Design the block that passes two wing bolts into a thin upright sheet. An unmanned aircraft uses one on its fuselage frame and one on the wing's rear spar, so 80 are needed a year.

The datum is the middle of the seat that faces the mating block.
- Two M8 × 60 bolts, 38 mm to each side, pass through freely. Beyond the seat they cross a 16 mm spacer, 18 mm in diameter, and need at least 12 mm of thread in the mating block.
- The sheet, 2.5 or 3 mm thick, lies against one long side, with its near face 11 mm from the line of the bolts. It has 6.2 mm holes at 22 and 51 mm to each side, 15 mm from the seat.
- Width available: 120 mm on the fuselage frame, in the opening of the nacelle's floor, and 126 mm on the rear spar, between two ribs.

Load: a roll moment of 750 N m, which is 9.9 kN up on one bolt and down on the other.

The two bolts form a couple, and the block has to pass it into the sheet close to each bolt. A milled bar of 7075-T6, 118 × 22 × 30 mm, does that. Its M6 cross threads at 22 and 51 mm lie on both sides of each bolt, so little load crosses the middle. There an 18 mm cross hole takes out about 16 g.

The 30 mm height leaves 60 - 30 - 16 = 14 mm of bolt for the mating thread. The bolt holes are 9 mm, with 6.5 mm of metal in front and behind. Under a 13 mm bolt head, 9.9 kN presses on 69 mm², or 143 MPa, which 7075 bears easily. The large flat side can also be bonded to the sheet, which relieves the screws. Upright corners are rounded to 1.5 mm.

The part in build123d (millimetres):

```python
"""Plain pylon block."""

from build123d import *

BLOCK = (68, 22, 30)
BLOCK_R = 1.5
BOLT_X, BLOCK_SCREWS = 24, (-10, 10)
PYLON_BLOCK_W, PYLON_BOLT_X, PYLON_SCREWS = 118, 38, (-51, -22, 22, 51)  # for 1000 N m of roll, three quarters of it at the main spar
ROLL_BEAM_SCREWS = (-126, -90, -22, 22, 90, 126)


def rod(d, start, end):
    run = Vector(end) - Vector(start)
    return Solid.make_cylinder(d / 2, run.length, Plane(Vector(start), z_dir=run))


def bolt_holes(d, x=BOLT_X):
    return [(d, (hand * x, 0, BLOCK[2]), (hand * x, 0, 0)) for hand in (-1, 1)]


def cross_holes(d=5, stations=BLOCK_SCREWS):
    return [(d, (x, BLOCK[1] / 2, BLOCK[2] / 2), (x, -BLOCK[1] / 2, BLOCK[2] / 2)) for x in stations]


PYLON_CROSS_HOLES, ROLL_BEAM_HOLES = (cross_holes(6, stations) + cross_holes(18, [0]) for stations in (PYLON_SCREWS, ROLL_BEAM_SCREWS))
size = (PYLON_BLOCK_W, *BLOCK[1:])
holes = bolt_holes(9, PYLON_BOLT_X) + PYLON_CROSS_HOLES
radius = BLOCK_R

with BuildPart() as part:
    with BuildSketch():
        RectangleRounded(*size[:2], radius)
    extrude(amount=size[2])
    for hole in holes:
        add(rod(*hole), mode=Mode.SUBTRACT)

result = part.part
```
